A 12 mm shaft releases a breaker's closing spring once it has turned 5 degrees. Two arms of one pattern let interlocks stop it sooner; one points down, the other up.

Datum: the shaft's axis.
- Lower arm: moves rearward. An 8 mm thick slide has its front edge 3 mm ahead of the axis. Its top is 39 mm below the axis when closing is allowed and 34 mm when barred.
- Upper arm: moves forward. A 3 mm hook, lying 3 to 6 mm beside the arm's mid-plane, rests on its end. The hook's finger stands 3 mm behind the axis and reaches 5 mm down.
- A 4 mm cross pin, square to the arm, fixes each to the shaft.
- Torque up to 3.4 N m.
- 3000 a year.

One shape serves both places, because the two stops lie alike when the arm is turned half round. Its end is an arc of 38 mm radius: 1 mm clear of the lowered slide, and overlapping the raised one by almost 4 mm. The striking face is 3.5 mm from the axis, which leaves 0.5 mm to slide or finger. That is under 1 degree of turn, well before the release at 5.

The thickness of 12 mm follows from the hook, which lies up to 6 mm off the mid-plane. It also covers the slide with 2 mm to spare each side. At the tip 3.4 N m is only about 90 N, so strength decides nothing.

The arm is laser-cut from C45, with a 20 mm hub round a reamed 12 mm bore, cross-drilled in a jig, tumbled and zinc-plated.

The model, in FreeCAD:

```python
"""Blocking arm."""

import FreeCAD as App
import Part
from FreeCAD import Vector

HUB_D = 44
PIN_D = 12
LEVER_T = 12
RELEASE_PIN_D = 4
RELEASE_HUB = 20
CLOSE_SHAFT = Vector(60, 300, 0)
SLIDE_STUD = Vector(58, 180, 0)
BLOCKING_R = 38


def outline(*corners):
    """A polygon; a third number is that corner's radius."""
    points = [Vector(c[0], c[1], 0) for c in corners]
    prism = Part.Face(Part.makePolygon(points + points[:1])).extrude(Vector(0, 0, LEVER_T))
    for u, v, radius in (c for c in corners if any(c[2:])):
        corner = Vector(u, v, LEVER_T / 2)
        edges = [e for e in prism.Edges if e.CenterOfMass.distanceToPoint(corner) < 1e-4]
        prism = prism.makeFillet(radius, edges)
    return prism.translated(Vector(0, 0, -LEVER_T / 2))


def along_z(diameter):
    """A round as thick as the lever."""
    return Part.makeCylinder(diameter / 2, LEVER_T, Vector(0, 0, -LEVER_T / 2))


def cross_hole(diameter, z):
    """The drill for a cross pin, square to the arm."""
    reach = HUB_D / 2 + 0.5
    return Part.makeCylinder(diameter / 2, 2 * reach, Vector(-reach, 0, z), Vector(1, 0, 0))


face = SLIDE_STUD.x - 1.5 - CLOSE_SHAFT.x
arm = outline((-9, 0), (face - 9, -BLOCKING_R), (face, -BLOCKING_R), (face, -28, 5), (8, 0))
arm = arm.common(along_z(2 * BLOCKING_R))
arm = arm.fuse(along_z(RELEASE_HUB)).removeSplitter()
arm = arm.cut(along_z(PIN_D))
arm = arm.cut(cross_hole(RELEASE_PIN_D, 0))

result = arm.removeSplitter()
Part.show(result)
```
